We need 600 a year of the fixed anchor for a gas stay that holds a cabinet door; each machine has one at its left and one at its right.

It stands on the flat, upright front face of a steel beam cap. Measured from that face, the stay's pivot axis lies 22 mm ahead and runs level, across the machine. The pivot is a shoulder screw: shoulder 8 x 12 mm, thread M6, 11 mm long, put in from the machine's middle. The stay's eye is 16 mm across and 11.6 wide.

The stay pulls with 120 N, downward and forward, 29 to 37 degrees from the vertical as the door swings. Its barrel is 19 mm across, wider than the eye, and starts 20 mm from the pivot; it must not touch the anchor.

The cap is furnace-treated at 600 °C and painted with the anchor in place.

A 120 N pull at 22 mm gives 2.6 N m at the root. A 20 mm square bar has a section modulus of 1333 mm³, so that bends it with 2 MPa. The eye pulls 16 mm to the side of the bar's middle, which adds up to 1.9 N m of twist and sideways bending; even so the stress stays under 4 MPa. Strength does not set the size; the thread does. Twenty millimetres takes the full 11 mm of M6 and leaves 7 mm of steel on either side of it.

So it is a 32 mm length sawn from S235 bar and welded by its end to the cap. Plain steel bears the furnace. The thread is plugged before painting and cleared with an M6 tap afterwards.

The M6 hole is tapped right through, 22 mm from the welded end, so one piece serves both sides of the machine.

Beyond the pivot the bar goes on for only 10 mm, and it is 10 mm deep below it. The barrel is wide enough to overlap the bar sideways by 3.5 mm, but it starts 20 mm down the stay and passes clear below the corner at both ends of the swing.

The part in OpenSCAD (millimetres):

```openscad
// Stay lug. The origin lies on the pivot's axis, z is up, and the end at y = 22 is welded to the cap's face.

$fn = 96;
eps = 0.01;

BED_Y = [222, 4400];
CAP_T = 20;
DOOR_TUBE = [20, 20, 2];
STAY_TOP = [180, 520];
STAY_LUG = 32;
STAY_PIN = [8, 12, 6, 11];
BAR = DOOR_TUBE[0];

// Square bar along Y, tapped across for the stay's shoulder screw.
module stay_bar(span) {
    difference() {
        translate([-BAR / 2, span[0], -BAR / 2])
            cube([BAR, span[1] - span[0], BAR]);
        rotate([0, 90, 0])
            cylinder(d = STAY_PIN[2], h = BAR + 2 * eps, center = true);
    }
}

root = BED_Y[0] - CAP_T - STAY_TOP[0];

stay_bar([root - STAY_LUG, root]);
```
